Inside a robot's turning head, one bracket holds a tilting camera and ties the head to its neck. Take the neck axis and the neck's top face as datum: there stand a 24.9 mm spigot on the axis, a 3 mm dowel 25 in front of it, and four M3 threads on a 50 mm circle at 45°. The tilt axis runs left to right, 28 in front and 72 up. The camera's cradle is 60 wide and turns on a flanged 13 mm bearing at the left and a stepper at the right, which has a 9 mm boss and ears 31 apart, 7 below its shaft; a 4.5 mm pin on the cradle, 15 above the axis, must be stopped at ±23°. Four head screws pass at 26.5 to each side, 52 behind, and at 32.5 to each side, level with the neck axis. Camera and cradle weigh 0.05 kg, and lifting the robot by its head puts 44 N through the base. A home switch, on two M3 screws 9 apart and 43 below the tilt axis on the left, and the head's leads, a 5.5 mm bundle, also need fixing. We build 1,500 a year.

The loads are light, but the camera must point the same way each time the head is refitted. One sheet of 1.5 mm aluminium 5052, which bends well, makes a base and two uprights in a single piece. It is laser-cut and bent.

The uprights stand 76 mm apart outside and 73 inside, so the 60 mm cradle has 6.5 on each side for its hubs. They are 42 wide. The left one is 91 high because it carries the stop: a notch whose flanks meet the cradle's pin at ±23°. The right one needs only 79.

Laser-cut holes are too loose for locating, so three are reamed. The 25.0 mm centre hole and 3.1 mm dowel hole set position and angle on the neck, and a 12.99 mm seat grips the bearing. Reliefs in the base beside the uprights keep the bends from tearing.

The right upright has a 20 × 16 mm window for a screwdriver to reach the home switch opposite, and slots for a cable tie.

The model, in CadQuery:

```python
"""Yoke. The z axis is the neck axis, and the neck's top face is at z = 368; the front is -y, the left +x."""

import math
import cadquery as cq

CLEAR_M3 = 3.4
CLINCH_M3 = 4.2
COLLAR_TOP = 368
HEAD_SCREWS = [(s * x, y) for s in (1, -1) for x, y in ((26.5, 52), (32.5, 0))]  # the head fits one way only
BUNDLE = 5.5
STRAP_SLOT = (2, 4)
FLANGE_PCD = 50
SPIGOT_D = 24.9
FLANGE_PIN = (0, -FLANGE_PCD / 2)
FLANGE_PIN_D = 3
YOKE_SEATS = [([(0, 0)], SPIGOT_D + 0.1), ([FLANGE_PIN], FLANGE_PIN_D + 0.1)]  # reamed in one jig
FLANGE_SCREWS = [(FLANGE_PCD / 2 * math.cos(math.radians(a)), FLANGE_PCD / 2 * math.sin(math.radians(a))) for a in (45, 135, 225, 315)]
SHAFT_BOSS = 9
TILT_MOTOR = (24, 19, 7, 31)
SENSOR_SCREW = 16
SENSOR_PITCH = 9
YOKE_T, YOKE_HALF, YOKE_W, YOKE_TOP, YOKE_MOTOR_TOP, YOKE_ROUND, PLATE_HALF, PLATE_REAR = 1.5, 38, 42, 459, 447, 4, 40, 57
TILT_Y, TILT_Z = -28, 440  # the tilt axis: 28 before the neck axis, 72 above the neck's top face
TILT_STOP = 23
TILT_PIN = 4.5
TILT_PIN_R = 15
TILT_SENSOR_R, ACCESS = 27, (20, 16)
YOKE_ANCHOR = (-24, 381)
PIVOT_OD = 13
PIVOT_SEAT = PIVOT_OD - 0.01  # press fit


def side_plane(x):
    """The plane at x: sketches on it use y and z."""
    return cq.Workplane("YZ", origin=(x, 0, 0))


def channel(width, depth, thickness, radius, length):
    """A bent channel, outside sizes; its back lies on the xy plane and its legs point to +z."""
    outer = (
        cq.Workplane("XY")
        .box(width, length, depth, centered=(True, True, False))
        .edges("|Y and <Z")
        .fillet(radius + thickness)
    )
    inner = (
        cq.Workplane("XY", origin=(0, 0, thickness))
        .box(width - 2 * thickness, length, depth, centered=(True, True, False))
        .edges("|Y and <Z")
        .fillet(radius)
    )
    return outer.cut(inner)


TILT_MOTOR_SCREWS = [(TILT_Y + s * TILT_MOTOR[3] / 2, TILT_Z - TILT_MOTOR[2]) for s in (1, -1)]
TILT_SENSOR_SCREWS = [(TILT_Y + s * SENSOR_PITCH / 2, TILT_Z - TILT_SENSOR_R - SENSOR_SCREW) for s in (1, -1)]
RELIEF = (2, 33)  # width of the reliefs beside the uprights, and how near to the middle they reach


def stop_notch():
    """The notch in the pivot's upright as (y, z): the cradle's pin meets its flanks."""
    a = math.radians(TILT_STOP)
    flank = lambda z: ((z - TILT_Z) * math.tan(a) + TILT_PIN / 2 / math.cos(a), z)
    left = [flank(YOKE_TOP), flank(TILT_Z + TILT_PIN_R - TILT_PIN)]
    return [(TILT_Y + y, z) for y, z in left] + [(TILT_Y - y, z) for y, z in left[::-1]]


def yoke_plate():
    front = TILT_Y - YOKE_W / 2
    plate = (
        cq.Workplane("XY", origin=(0, (front + PLATE_REAR) / 2, COLLAR_TOP))
        .rect(2 * PLATE_HALF, PLATE_REAR - front)
        .extrude(YOKE_T)
        .edges("|Z")
        .fillet(YOKE_ROUND)
    )
    reliefs = (
        cq.Workplane("XY", origin=(0, TILT_Y, COLLAR_TOP))
        .pushPoints([(s * (RELIEF[1] + 10), 0) for s in (1, -1)])
        .rect(20, YOKE_W + 2 * RELIEF[0])
        .extrude(YOKE_T)
    )
    return plate.cut(reliefs)


yoke = yoke_plate().union(
    channel(2 * YOKE_HALF, YOKE_TOP - COLLAR_TOP, YOKE_T, YOKE_T, YOKE_W).translate((0, TILT_Y, COLLAR_TOP))
)
yoke = yoke.cut(
    cq.Workplane("XY", origin=(-YOKE_HALF, TILT_Y, YOKE_MOTOR_TOP))
    .box(10, YOKE_W, YOKE_TOP - YOKE_MOTOR_TOP, centered=(True, True, False))
)
yoke = yoke.edges("|X").filter(lambda e: e.Center().z > YOKE_MOTOR_TOP - 1).fillet(YOKE_ROUND)

for spots, d in (*YOKE_SEATS, (FLANGE_SCREWS + HEAD_SCREWS, CLEAR_M3)):
    yoke = yoke.cut(
        cq.Workplane("XY", origin=(0, 0, COLLAR_TOP)).pushPoints(spots).circle(d / 2).extrude(YOKE_T)
    )

# pivot side
yoke = yoke.cut(
    side_plane(YOKE_HALF - YOKE_T)
    .polyline(stop_notch())
    .close()
    .pushPoints([(TILT_Y, TILT_Z)])
    .circle(PIVOT_SEAT / 2)
    .pushPoints(TILT_SENSOR_SCREWS)
    .circle(CLINCH_M3 / 2)
    .extrude(YOKE_T)
)

# motor side, with a window for the screwdriver
yoke = yoke.cut(
    side_plane(-YOKE_HALF)
    .pushPoints([(TILT_Y, TILT_Z)])
    .circle(SHAFT_BOSS / 2 + 0.1)
    .pushPoints(TILT_MOTOR_SCREWS)
    .circle(CLINCH_M3 / 2)
    .extrude(YOKE_T)
)
yoke = yoke.cut(
    side_plane(-YOKE_HALF)
    .center(TILT_Y, TILT_SENSOR_SCREWS[0][1])
    .rect(*ACCESS)
    .extrude(YOKE_T)
    .edges("|X")
    .fillet(YOKE_ROUND)
)

# two slots, through which a cable tie holds the leads
yoke = yoke.cut(
    side_plane(-YOKE_HALF)
    .center(*YOKE_ANCHOR)
    .rarray(1, BUNDLE + STRAP_SLOT[0], 1, 2)
    .rect(STRAP_SLOT[1], STRAP_SLOT[0])
    .extrude(YOKE_T)
)

result = yoke
```
